Four small switches on a servo drive's display board have to be worked from outside its front panel. Heights are from the panel's inner face, positive outward. The panel is 1.8 thick, with four 5.6 mm holes in a row, 8 apart. The board lies at -5.4 and the switch tops at -2.9, one under each hole. A window closes 1.5 above the panel's outer face and must not press a key. Above the row, an opening for the digits begins 4.7 from the centres of the keys. The keys are used by fingertip, now and then, in a dry cabinet. 10,000 a year.

One silicone piece gives four keys and their return springs, and a two-plate mould presses it with no slides. The web behind the panel is 0.7 thick, thin enough to give under a finger.

Each key is 5.0 across, so it has 0.3 of play all round in its hole. It stands 1.0 out of the panel: a fingertip finds it, and the shut window still clears it by 0.5. Under each key a 3.5 mm plunger ends 0.1 above the switch, which keeps the switch unloaded at rest.

Feet at both ends stand on the board and hold the web against the panel, so the piece needs no fastening. It is 8 wide and stops 0.7 short of the digits' opening.

CAD program (CadQuery, mm):

```python
"""Keypad. Four keys on a web, which lies against the front panel's inner face, z = 0; two feet stand on the board, and a plunger ends just above each switch."""

import cadquery as cq

WALL = 1.8
SEAM = 0.3
PANEL_LEFT = 23
PANEL_RIGHT = 78
PANEL_MID = (PANEL_LEFT + PANEL_RIGHT) / 2
HOOD_D = 11.5
KEY_HOLE = 5.6
KEYPAD_T = 0.7
PLUNGER_D = 3.5
SWITCH_H = 2.5
KEYS = [(PANEL_MID + 8 * (k - 1.5), 140) for k in range(4)]
BOARD_T = 1.6
DISPLAY_Z = 2.7

(first, y), (last, _) = KEYS[0], KEYS[-1]
board = DISPLAY_Z + BOARD_T + WALL - HOOD_D

body = (
    cq.Workplane("XY", origin=(PANEL_MID, y, board))
    .rect(last - first + 10, 8)
    .extrude(-board)
    .edges("|Z")
    .fillet(0.5)
)
gap = (
    cq.Workplane("XY", origin=(PANEL_MID, y, -KEYPAD_T))
    .rect(last - first + 7.2, 8)
    .extrude(-HOOD_D)
)
plungers = (
    cq.Workplane("XY")
    .pushPoints(KEYS)
    .circle(PLUNGER_D / 2)
    .extrude(-(board + SWITCH_H + 0.1), taper=3)
    .mirror("XY")
)
keys = (
    cq.Workplane("XY")
    .pushPoints(KEYS)
    .circle(KEY_HOLE / 2 - SEAM)
    .extrude(WALL + 1, taper=2)
)

result = body.cut(gap).union(plungers).union(keys).edges(">Z").fillet(0.6)
```
